Inside our games table, a lined well for dice lies under a lift-out playing board. This part is the well's end wall, and it also holds up the board and the top rail's inner edge.

Heights count from the top of the 12 mm cabinet floor, distances outward from the wall's face toward the well. The rail's underside is at 95 mm, and its inner edge is 10 mm out. The board's underside must rest at 96 mm; it reaches to 9 mm out and can shift 1 mm either way. Its lower edge is rounded to a 2.5 mm radius. The long walls of the well are 359 mm apart. Behind the wall there is free space up to 69 mm out. The floor can be reached from below.

Load: 1000 N from somebody sitting on the board, at worst over 100 mm of wall. Make 10,000 a year.

One top edge has to serve two levels. The wall is 18 mm MDF, 96 mm high, and its outer part is cut down by 1 mm. The rail rests on that lower step, and the remaining 9.6 mm forms the board's ledge. The step starts 0.4 mm short of the rail's edge, so the rail can't ride up on the ledge.

With the board pushed fully away, it still reaches 8 mm over the ledge, and 5.5 mm of that lies flat, inside the rounded edge. 1000 N over 100 x 5.5 mm is 1.8 MPa, which MDF bears easily. The 18 mm thickness also leaves 8 mm of width under the rail.

The length is 358.6 mm, to drop between the long walls. Two 2.5 mm pilot holes in the lower edge, 100 mm either side of the middle and 19 mm deep, take 3.5 x 30 screws from under the floor, beside the glue. They keep the edge from splitting.

CAD program (OpenSCAD, mm):

```openscad
// Short well wall, lying on its face toward the well: y is the height above the floor, z the distance outward.

$fn = 96;

WIDTH = 533;
HEIGHT = 750;
RAIL_W = 77;
RAIL_T = 18;
APRON_H = 107;
FIT = 0.4;
// dice well
FLOOR_T = 12;
WELL_WALL_T = 18;
LEDGE = 10;
SHORT_WALL_SCREWS = [-100, 100];
BOARD_T = 15;
FELT_T = 1;
FIELD_W = WIDTH - 2 * RAIL_W;
SCREW = [3.5, 30, 4, 2.5];
RAIL_Z = HEIGHT - RAIL_T;
APRON_Z = RAIL_Z - APRON_H;
WELL_Z = APRON_Z + FLOOR_T;
BOARD_Z = HEIGHT - FELT_T - BOARD_T;
LEDGE_Z = BOARD_Z - FELT_T;
WELL_W = FIELD_W - 2 * LEDGE;
eps = 0.01;

function pilot_depth(screw, through) = screw[1] - through + 1;

length = WELL_W - FIT;
screws = SHORT_WALL_SCREWS;

module wall() {
    translate([-length / 2, 0, 0])
        cube([length, LEDGE_Z - WELL_Z, WELL_WALL_T]);
}

module rebate() {
    translate([-length / 2 - eps, RAIL_Z - WELL_Z, LEDGE - FIT])
        cube([length + 2 * eps, RAIL_T, WELL_WALL_T]);
}

module pilots() {
    for (x = screws)
        translate([x, -eps, WELL_WALL_T / 2])
            rotate([-90, 0, 0])
                cylinder(h = pilot_depth(SCREW, FLOOR_T) + eps, d = SCREW[3]);
}

difference() {
    wall();
    rebate();
    pilots();
}
```
